In a small site robot, a worm gear motor stands in a recess of the control box. It must come out backward on its mounting, with the box shut. Design that mounting. Datum: the output shaft's axis, x backward, y up.
- Gearbox face: x -18 to 40, y ±20. It has a 13 mm pilot, 2 mm high, and M4 threads at x -13 and 35, y ±15.
- A 16 mm coupling on the shaft begins 5 mm from that face.
- The tray below lies at y -23.4. In a line 4 mm from the gearbox's face it has two 4 mm dowels, 2.5 mm high, at x -4 and 18, and M4 threads at x 49 and 60.
- The recess ends at x -19 in front, y 22.1 above and 10.5 mm from the gearbox's face. Behind x 23 all is open above.
- Peak torque is 2.6 N m. The motor's heat should flow into the tray.
- Ten a year.

The motor has to find its place blind and be fixed where a screwdriver reaches. A groove under the plate, 4.1 mm wide and 3 mm deep, is open in front. It slides over both dowels and ends on the rear one, which sets the depth. Behind the gearbox the plate drops to a foot 10 mm high, whose two screws stand in the open.

The plate is 8 mm of 6061, milled, and conducts heat straight into the tray. Its pilot bore is only 2.5 mm deep and then opens to 18 mm, since the coupling starts inside the plate's thickness. The gearbox's screws are sunk by 5.5 mm.

If the torque lifts the front, the foot tips on its rear edge, about 15 mm behind the first screw. That screw holds 2.6 N m / 15 mm = 173 N. The foot's section at its hole, 3.5 x 10 mm, sees about 45 MPa, well within the alloy's strength.

The model, in FreeCAD:

```python
"""Rear motor plate."""

import FreeCAD as App
import Part
from FreeCAD import Vector

CLEAR = {3: 3.4, 4: 4.5, 5: 5.5, 8: 9}
CAP_HEAD = {3: (5.5, 2.5), 4: (7, 3), 5: (8.5, 4)}  # ISO 4762: across, key
SEAT_LEAD = 0.3
AXLE = 50
CENTRES = 109.4
SHAFT_Z = AXLE + CENTRES
DECK = 130  # height of the tray's underside
GEARBOX_W = 40
GEARBOX_END = 18
MOTOR_HOLES = [(u, v) for u in (-13, 35) for v in (-15, 15)]  # backward and up from the shaft
MOTOR_PILOT, MOTOR_PILOT_L = 13, 2
MOTOR_PLATE_T = 8
MOTOR_PLATE_RIM = 1
MOTOR_SEAT = 5.5
MOTOR_PLATE_DOWELS = (-4, 18)
SMALL_DOWEL = 4
REAR_PLATE_BACK, REAR_FOOT_H, REAR_FOOT_END, REAR_FOOT_R, REAR_FOOT_SCREWS = 41, 10, 66, 3.5, (49, 60)
GUIDE_W = SMALL_DOWEL + 0.1
GUIDE_DEEP = 3
COUPLING_D = 16
TRAY_T = 6
TRAY_TOP = DECK + TRAY_T
DOWN = Vector(0, 0, -1)


def bore(d, deep, origin, way=DOWN):
    return Part.makeCylinder(d / 2, deep, origin, way)


def counterbored(d, seat, deep, origin):
    return [bore(CLEAR[d], deep, origin), bore(CAP_HEAD[d][0] + 1, seat, origin)]


def lead_in(d, size, origin, way):
    return Part.makeCone(d / 2 + size, d / 2, size, origin, way)


MOTOR_PLATE_HOLE, MOTOR_PLATE_WEB = COUPLING_D + 2, MOTOR_PILOT_L + 0.5
MOTOR_PLATE_TOP = GEARBOX_W / 2 + MOTOR_PLATE_RIM
REAR_PLATE_LOW = TRAY_TOP - SHAFT_Z
GUIDE_ENDS = (-GEARBOX_END - GUIDE_W, MOTOR_PLATE_DOWELS[1])


def gearbox_seat():
    """Pilot and screws in a motor plate; x backward, y up from the shaft."""
    up = Vector(0, 0, 1)
    tools = [bore(MOTOR_PLATE_HOLE, MOTOR_PLATE_T - MOTOR_PLATE_WEB, Vector(0, 0, MOTOR_PLATE_T))]
    for u, v in MOTOR_HOLES:
        tools += counterbored(4, MOTOR_SEAT, MOTOR_PLATE_T, Vector(u, v, MOTOR_PLATE_T))
    tools.append(bore(MOTOR_PILOT, MOTOR_PLATE_WEB, Vector(0, 0, 0), up))
    tools.append(lead_in(MOTOR_PILOT, SEAT_LEAD, Vector(0, 0, 0), up))
    return tools


left, low, top, foot = -GEARBOX_END, REAR_PLATE_LOW, MOTOR_PLATE_TOP, REAR_PLATE_LOW + REAR_FOOT_H
points = [(left, low), (REAR_FOOT_END, low), (REAR_FOOT_END, foot), (REAR_PLATE_BACK, foot), (REAR_PLATE_BACK, top), (left, top)]
flat = Part.Face(Part.makePolygon([Vector(x, y, 0) for x, y in points + points[:1]]))
plate = flat.extrude(Vector(0, 0, MOTOR_PLATE_T))


def at_instep(edge):
    return edge.CenterOfMass.distanceToPoint(Vector(REAR_PLATE_BACK, foot, MOTOR_PLATE_T / 2)) < 0.01


upright = [e for e in plate.Edges if e.BoundBox.ZLength > MOTOR_PLATE_T / 2]
plate = plate.makeFillet(2, [e for e in upright if not at_instep(e)])
plate = plate.makeFillet(REAR_FOOT_R, [e for e in plate.Edges if at_instep(e)])

plate = plate.cut(gearbox_seat())
plate = plate.cut([bore(CLEAR[4], REAR_FOOT_H, Vector(u, foot, MOTOR_PLATE_T / 2), Vector(0, -1, 0)) for u in REAR_FOOT_SCREWS])

start, end = GUIDE_ENDS
mid, r = MOTOR_PLATE_T / 2, GUIDE_W / 2
a, b = Vector(start, low, mid - r), Vector(end, low, mid - r)
c, d = Vector(end, low, mid + r), Vector(start, low, mid + r)
guide = Part.Wire([
    Part.LineSegment(a, b).toShape(),
    Part.Arc(b, Vector(end + r, low, mid), c).toShape(),
    Part.LineSegment(c, d).toShape(),
    Part.LineSegment(d, a).toShape(),
])
plate = plate.cut(Part.Face(guide).extrude(Vector(0, GUIDE_DEEP, 0)))

result = plate
Part.show(result)
```
